Closure for the 10 litre pesticide tank of a spraying drone, opened several times an hour with wet gloves.

Neck, measured down from its rim:
- 65 mm bore; outside thread 80 mm x 3 mm pitch, from 4 to 12 mm.
- A weld flange begins at 17 mm; the cap must not touch it.

Other needs:
- A flat rubber seal, 81.2 mm outside and 2 mm thick, squeezed by 0.4 mm on the rim. It must stay in the cap when that is off.
- A rubber valve that snaps into a 5 mm hole in a 3 mm wall. It lets air in as 1.2 L/min is sprayed out.
- No leak when the craft tilts.
- Resistance to farm chemicals and sun.
- Quantity: 500 a year.

The cap is of black PP with some 2% of fine carbon black, as plain PP turns brittle in the sun. PP resists farm chemicals and moulds cheaply. The thread and the seal's groove are undercuts, though, and 500 a year hardly pays for an unscrewing core. So the cap is moulded over a plain core and finished on a lathe.

It is 86 mm across, 88.8 mm over its ribs, and 18 mm tall. The skirt is 3 mm thick at its mouth and 1.9 mm at the seal's groove, and the 3 mm top suits the valve's 5 mm hole. Screwed home, the skirt ends 13.4 mm below the rim, 3.6 mm clear of the flange.

Sixteen ribs stand out round the skirt for wet gloves. Skirt and ribs taper slightly, so that they leave the mould.

The thread covers about 7.6 mm of the neck's, some two and a half turns. Behind it, a groove 81.6 mm across and 2.2 mm wide takes the seal. The seal is wider than the 80 mm thread, so it snaps in and stays there when the cap is off.

CAD program (CadQuery, mm):

```python
"""Filler cap. Ribbed for the hand, with a hole for the vent valve and a groove behind the thread that keeps the seal.
Drawn screwed home: the neck's rim lies at z = 20, and z points up, out of the tank."""

import cadquery as cq

NECK_THREAD = 80
NECK_H = 20
LID_D = 86
LID_H = 18
LID_T = 3


def rod(d, start, end):
    """A round boss or hole from start to end along z."""
    return cq.Workplane("XY", origin=(0, 0, start)).circle(d / 2).extrude(end - start)


LID_SEAL_T = 1.6
LID_RIBS = 16
LID_VENT = 5
LID_RELIEF = 6
LID_GROOVE_D = NECK_THREAD + 1.6
LID_GROOVE_W = 2.2
LID_FLOOR = NECK_H + LID_SEAL_T
LID_TOP = LID_FLOOR + LID_T


def lid_outside():
    base = cq.Workplane("XY", origin=(0, 0, LID_TOP - LID_H))
    body = base.eachpoint(cq.Solid.makeCone(LID_D / 2, LID_D / 2 - 0.4, LID_H), True)
    ribs = base.polarArray(LID_D / 2 - 0.2, 0, 360, LID_RIBS).eachpoint(cq.Solid.makeCone(1.6, 1.1, LID_H), True)
    return body.union(ribs)


result = (
    lid_outside()
    .cut(rod(NECK_THREAD, LID_TOP - LID_H, LID_FLOOR))
    .cut(rod(NECK_THREAD + 0.4, LID_FLOOR - LID_RELIEF, LID_FLOOR))
    .cut(rod(LID_GROOVE_D, LID_FLOOR - LID_GROOVE_W, LID_FLOOR))
    .cut(rod(LID_VENT, LID_FLOOR, LID_TOP))
)
```
